- Joins a bought hose holder to a robot arm at two places: on a broad cast face, and on a steel strip 96 mm wide.
- Datum: the common centre. Both places have four M6 threads, 80 mm apart along and 76 mm across.
- The hose holder's foot is 84 × 50 mm and 9 mm thick, with two holes for M6 × 16 screws, 64 mm apart along.
- The holder grips a 70 mm conduit, centred 62 mm above the underside of its foot, and the conduit tugs at it as the arm moves.
- The holder must come off without disturbing this part.
- Weld spatter and oil mist.
- 1,200 a year, two for each robot.

Two screw patterns have to meet in one flat piece: four clearance holes down to the arm and two threads up to the holder.

The holder's screws settle the thickness. Of their 16 mm, 9 go through the foot and 7 are left. An 8 mm plate takes all 7 in full thread, and the screws stop short of the face below. It is also stiff enough to spread the conduit's tug over four screws.

The plate is 104 mm square. Its outer holes lie 38 mm from the centre line, so their 10 mm screw heads clear the edge of the 50 mm foot by 8 mm. The holder then comes off alone. On the 96 mm strip the plate overhangs by 4 mm each side, which is why its corners have an 8 mm radius and it is tumbled.

S235 is laser-cut, the two threads are drilled and tapped in a jig, and the plate is zinc-plated.

CAD program (CadQuery, mm):

```python
"""Holder plate."""

import cadquery as cq

CLEAR = {3: 3.4, 4: 4.5, 5: 5.5, 6: 6.6, 8: 9, 10: 11, 12: 13.5, 16: 17.5, 20: 22, 24: 26}
HOLDER_SIZE = 104
HOLDER_T = 8

HOLDER_FOOT = [(-32, 0), (32, 0)]

plate = (
    cq.Workplane("XY")
    .rect(HOLDER_SIZE, HOLDER_SIZE)
    .extrude(HOLDER_T)
    .edges("|Z")
    .fillet(8)
)

# screws
plate = (
    plate.faces(">Z")
    .workplane(origin=(0, 0, HOLDER_T))
    .rarray(HOLDER_SIZE - 24, HOLDER_SIZE - 28, 2, 2)
    .hole(CLEAR[6])
)

# holder: M6 threads, at their major diameter
plate = (
    plate.faces(">Z")
    .workplane(origin=(0, 0, HOLDER_T))
    .pushPoints(HOLDER_FOOT)
    .hole(6)
)

result = plate
```
